Please design the bar that ties two legs of a benchtop engraver together near the table. There is one at the front and one at the rear, the same piece, so 6,000 a year.

The legs' inner faces are 550 mm apart. An M5 screw comes through each leg on the bar's axis, 11 mm above the table, and reaches 11.1 mm past the leg's face. The front bar also holds the foot of a thin panel, by M4 slot nuts at 60 mm left and 123 mm right of the middle; these are nuts for a 6 mm slot. Someone will lift the whole machine by one bar, which puts 65 N on its middle. Indoor use, with dust.

The bar is a 550 mm length of 20 x 20 mm slotted profile in 6063-T6, sawn square and anodised. Its square ends set the distance between the legs. The core of 4.2 mm is already the drill size for M5, so each end only needs a thread, 12.5 mm deep for a screw that reaches 11.1 mm.

All four sides have a slot. The panel's nuts fit wherever they are wanted, and either bar can go to the front without regard to which side is up. Its underside stays 1 mm above the table.

Lifting is the worst load: 65 x 550 / 4 = 8,900 N mm on a section modulus of about 685 mm³ gives 13 MPa. The bar bends by about 0.5 mm and springs back.

The part in FreeCAD (millimetres):

```python
"""Lower bar."""

import FreeCAD as App
import Part
from FreeCAD import Vector

X = Vector(1, 0, 0)

CELL, CORE_D, CORNER_R = 20, 4.2, 1
SLOT_MOUTH, SLOT_OPEN, SLOT_LIP, SLOT_WIDE, SLOT_DEEP, SLOT_FLOOR = 9.4, 6.2, 1.8, 11, 6.1, 5.7
FLOOR = CELL / 2 - SLOT_DEEP  # slot floor from the core's middle
WIDTH = 630
LOW_BAR_L = WIDTH - 4 * CELL
END_TAP = 12.5


def profile_bar(length):
    """V-slot section, 20 x 20, along X."""
    half, knee = CELL / 2, FLOOR + (SLOT_WIDE - SLOT_FLOOR) / 2
    room = [(FLOOR, SLOT_FLOOR / 2), (knee, SLOT_WIDE / 2)]
    vee = room + [(half - SLOT_LIP, SLOT_WIDE / 2), (half - SLOT_LIP, SLOT_OPEN / 2), (half - (SLOT_MOUTH - SLOT_OPEN) / 2, SLOT_OPEN / 2), (half, SLOT_MOUTH / 2)]

    bar = Part.makeBox(length, CELL, CELL, Vector(-length / 2, -half, -half))
    bar = bar.makeFillet(CORNER_R, [e for e in bar.Edges if abs(e.Length - length) < 0.01])

    points = [Vector(-length / 2, a, b) for a, b in vee + [(a, -b) for a, b in vee[::-1]]]
    slot = Part.Face(Part.makePolygon(points + points[:1])).extrude(X * length)
    tools = [Part.makeCylinder(CORE_D / 2, length, Vector(-length / 2, 0, 0), X)]
    for side in (0, 90, 180, 270):
        tools.append(slot.rotated(Vector(0, 0, 0), X, side))
    for tool in tools:
        bar = bar.cut(tool)
    return bar


part = profile_bar(LOW_BAR_L)
for s in (-1, 1):
    part = part.cut(Part.makeCylinder(5 / 2, END_TAP, X * (s * LOW_BAR_L / 2), X * -s))

result = part.removeSplitter()
Part.show(result)
```
